In a robot's wrist, a gear shaft runs in two angular-contact bearings 7203 (17 × 40 × 12). Their outer rings rest on both ends of a 54 mm long land inside a sleeve, whose bore there is 35 mm. We need the piece between the inner rings.

An M6 screw on the shaft's end draws the inner rings together with up to 9 kN, and the piece takes this force. Its length decides the bearings' preload, which should be 0.2 kN. The land's length and the bearings differ a little from one set to the next.

The shaft measures 17.01 mm, and the inner rings' shoulders about 24. It turns at up to 2,800 rpm, in oil. Each robot has two such shafts; 600 robots a year make 1,200 pieces.

Preload comes from a length difference of hundredths of a millimetre, so this is a plain ring that can be ground to length for its own pair of bearings. Nominally it is 54 mm, like the land.

The outside is 23 mm, just under the inner rings' shoulders, so it presses on those rings alone and stays 6 mm clear of the sleeve. The bore of 17.2 slides freely over the shaft, and leaves the bearings to centre everything.

That ring has 183 mm² of section, and 120 at its ends, where the edges are broken. There the screw's 9 kN gives 75 MPa, which plain C45 carries unhardened. The same force shortens it by 9,000 × 54 / (183 × 210,000) = 0.013 mm, and the grinding has to allow for this.

It is turned, then both ends are ground.

The model, in build123d:

```python
"""Bearing spacer."""

import math
from collections import namedtuple
from build123d import *

LEAD_IN = 0.5
TURNED_LEAD = (3, 1)
RELIEF_R = 1  # DIN 76
PRESS = 0.04
SNUG = 0.02
SEAT = 0.012
X, Y, Z = Vector(1, 0, 0), Vector(0, 1, 0), Vector(0, 0, 1)
BARREL_END = -96
SLEEVE_SEAT = 54
SLEEVE_COLLAR = 2
GEAR_FLOOR = -122
Turned = namedtuple("Turned", "outside inside grooves cones reliefs", defaults=((), (), (), ()))
BEARING_SLEEVE = Turned([(66, SLEEVE_COLLAR), (60 + SNUG, BARREL_END - GEAR_FLOOR), (SLEEVE_SEAT + PRESS, 34), (SLEEVE_SEAT - 1, 18)],
                        [(40 - SEAT, 12 + SLEEVE_COLLAR), (35, 54), (40 - SEAT, 12)], cones=[(60 + SNUG, SLEEVE_COLLAR + BARREL_END - GEAR_FLOOR, -1)])
BEARING_SPACER = Turned(*([(d, BEARING_SLEEVE.inside[1][1])] for d in (23, 17.2)))  # takes the end screw's force; ground to its pair of bearings for 0.2 kN of preload


def plane(at, up, x=None):
    """A plane through a point; unless told, its x lies along X, or along Y if it faces that way."""
    up = Vector(up).normalized()
    x = Vector(x) if x is not None else Y if abs(up.X) > 1e-6 else X
    return Plane(Vector(at), x - up * x.dot(up), up)


def outline(points, where=Plane.XY):
    """A closed sketch through corners (u, v) or (u, v, radius)."""
    with BuildSketch() as sketch:
        with BuildLine():
            Polyline([p[:2] for p in points], close=True)
        make_face()
        for u, v, radius in (p for p in points if len(p) == 3):
            fillet(sketch.vertices().sort_by_distance((u, v, 0))[0], radius)
    return where * sketch.sketch


def spun(points, at=(0, 0, 0), up=Z, mode=Mode.ADD):
    """Revolves corners (radius, height) about the line through a point."""
    base = plane(at, up)
    revolve(outline(points, Plane(base.origin, base.x_dir, -base.y_dir)), Axis(base.origin, base.z_dir), mode=mode)


def length_of(turned):
    return sum(length for _, length in turned.outside)


def contour(steps, way, stock=None):
    """Corners (radius, z) of stepped diameters with a lead-in on each free edge; way is 1 outside and -1 inside, stock is given by step."""
    points, z = [], 0
    for k, (d, length) in enumerate(steps):
        first, last = (not 0 <= n < len(steps) or way * (d - steps[n][0]) > 2 * LEAD_IN for n in (k - 1, k + 1))
        foot, size = d / 2 - way * LEAD_IN, LEAD_IN + (stock[k] if stock else 0)
        points += [(foot, z), (foot + way * size, z + size)] if first else [(foot + way * size, z)]
        z += length
        points += [(foot + way * size, z - size), (foot, z)] if last else [(foot + way * size, z)]
    return points


def diameter_at(steps, z):
    for d, length in steps:
        if z < length:
            return d
        z -= length
    return 0


def groove_mouth(turned, root, z):
    return min(diameter_at(turned.outside, z), diameter_at(turned.inside, z), key=lambda d: abs(d - root))


def turn(turned):
    """Revolves a turned piece about Z, and cuts its cones and grooves."""
    inside = contour(turned.inside, -1) or [(0, 0), (0, length_of(turned))]
    roots = [turned.outside[k][0] / 2 for k in turned.reliefs]
    spun([(*p, RELIEF_R) if any(math.isclose(p[0], r) for r in roots) else p for p in contour(turned.outside, 1)] + inside[::-1])
    for d, z, into in turned.cones:
        depth = TURNED_LEAD[1] * (1 if d in dict(turned.outside) else -1)
        spun([(d / 2 - depth, z), (d / 2 + depth, z), (d / 2 + depth, z + 2 * into * TURNED_LEAD[0])], mode=Mode.SUBTRACT)
    for root, z, width in turned.grooves:
        mouth = groove_mouth(turned, root, z)
        spun([(root / 2, z), (mouth / 2, z), (mouth / 2, z + width), (root / 2, z + width)], mode=Mode.SUBTRACT)


with BuildPart() as spacer:
    turn(BEARING_SPACER)

result = spacer.part
```
